A thigh loop pulls on a slider that runs along two spring stacks behind the leg. This plate is the slider's front half and joins the loop to it. The loop must come off for washing without tools.

Positions are from the plate's middle, x right and y up:

- A bridge stands on the rear face, with M4 threads at (±21.35, ±5). Its posts reach x = ±25.1. The screws come from the front, and their heads may not stand proud.
- A PTFE liner, 41.3 × 26 mm, lies flat on the rear face.
- At each side a sewn eye of webbing, 50.8 mm wide and 1.5 mm thick, is held along x = ±38.
- A tether is held on the front at (0, 23) by an M5 × 8 screw through a 3.8 mm eyelet. The screw must not reach the liner's plane.
- At the end of travel, 35 mm is free below the middle.
- The loop pulls forward with 145 N in all. Twenty a year.

Everything here lies in one plane, so a laser-cut plate does it: 82 × 62 × 5 mm of 6061-T6, then drilled, tapped, countersunk, rounded along its outline and anodised.

Each side has a slot of 5 × 53 mm, which leaves a 6 mm bar for the webbing's eye. A 5 mm slit cuts through the middle of that bar. The eye is bunched up and slipped out through it, so the loop needs no tool.

The slit turns each bar into two short fingers, 24 mm long. Each carries about 36 N. Even with all of that at its tip, 36 N × 24 mm over the 23.2 mm³ that its rounded edges leave is 37 MPa. The 4.5 mm neck beyond each slot's end has more to bear, as the finger twists it. Its edges are rounded too, so it is reckoned as the ellipse that fits inside it: 36 N × 26.25 mm over a torsion modulus of 19.9 mm³ is about 48 MPa of shear. 6061-T6 yields in shear at about 160 MPa, so it holds. The slit's corners are rounded to R1.5 to spare the webbing. But the eye also bends over the bars' long edges: left square, as cut, they would chafe it through. So the plate's whole outline, with slots and slits, is rounded to R1, front and rear, before the plate is anodised.

The bridge screws are countersunk from the front. The tether's screw has 4.2 mm of thread and ends 0.8 mm short of the rear face.

The part in CadQuery (millimetres):

```python
"""Leg slider plate. z = 0 is its front face, and z runs to the rear."""

import cadquery as cq

SIDES = -1, 1
BEAM_W = 11.1
LEG_PITCH = 19
LEG_STACKS = [s * LEG_PITCH / 2 for s in SIDES]
THREAD = {3: (0.5, 2.5, 3.4), 4: (0.7, 3.3, 4.5), 5: (0.8, 4.2, 5.5)}
SUNK_HEAD = {3: (6.72, 1.86, 2), 4: (8.96, 2.48, 2.5)}  # ISO 10642
LINER_T = 2
SIDE_PLAY = 0.5
LINER_FIT = 0.2
POST_W = 7.4
POST_SCREW_Y = 5
LEG_SPAN = LEG_STACKS[-1] + BEAM_W / 2 + SIDE_PLAY
PLATE_T = 5
LEG_PLATE_W, LEG_PLATE_H, LEG_PLATE_BAR, LEG_SLOT = 82, 62, 6, (5, 53)
LEG_PLATE_SLIT = 5  # a thigh strap's sewn eye is bunched and slipped through it, so that the pad comes off
LEG_TETHER_SCREW = (0, 23)


def guide_inside(span):
    return span + LINER_T + LINER_FIT / 2


def guide_screws(span, y=0):
    return [(sx * (guide_inside(span) + POST_W / 2), y + sy * POST_SCREW_Y) for sx in SIDES for sy in SIDES]


def leg_plate_blank():
    slots = (
        cq.Workplane("XY")
        .pushPoints([(s * (LEG_PLATE_W / 2 - LEG_PLATE_BAR - LEG_SLOT[0] / 2), 0) for s in SIDES])
        .rect(*LEG_SLOT)
        .extrude(PLATE_T)
        .edges("|Z")
        .fillet(1)
    )
    slits = (
        cq.Workplane("XY")
        .pushPoints([(s * LEG_PLATE_W / 2, 0) for s in SIDES])
        .rect(2 * LEG_PLATE_BAR + LEG_SLOT[0], LEG_PLATE_SLIT)
        .extrude(PLATE_T)
    )
    return (
        cq.Workplane("XY")
        .rect(LEG_PLATE_W, LEG_PLATE_H)
        .extrude(PLATE_T)
        .edges("|Z")
        .fillet(4)
        .cut(slots)
        .cut(slits)
        .edges("|Z")
        .filter(lambda e: abs(e.Center().y) < LEG_PLATE_SLIT)
        .fillet(1.5)
    )


def make_leg_slider_plate():
    return (
        leg_plate_blank()
        .faces("|Z")
        .edges()
        .fillet(1)  # square edges would chafe through the webbing that bends over the bars
        .faces("<Z")
        .workplane(origin=(0, 0, 0))
        .pushPoints(guide_screws(LEG_SPAN))
        .cskHole(THREAD[4][2], SUNK_HEAD[4][0], 90)
        .faces(">Z")
        .workplane(origin=(0, 0, 0))
        .pushPoints([LEG_TETHER_SCREW])
        .hole(5)
    )


result = make_leg_slider_plate()
```
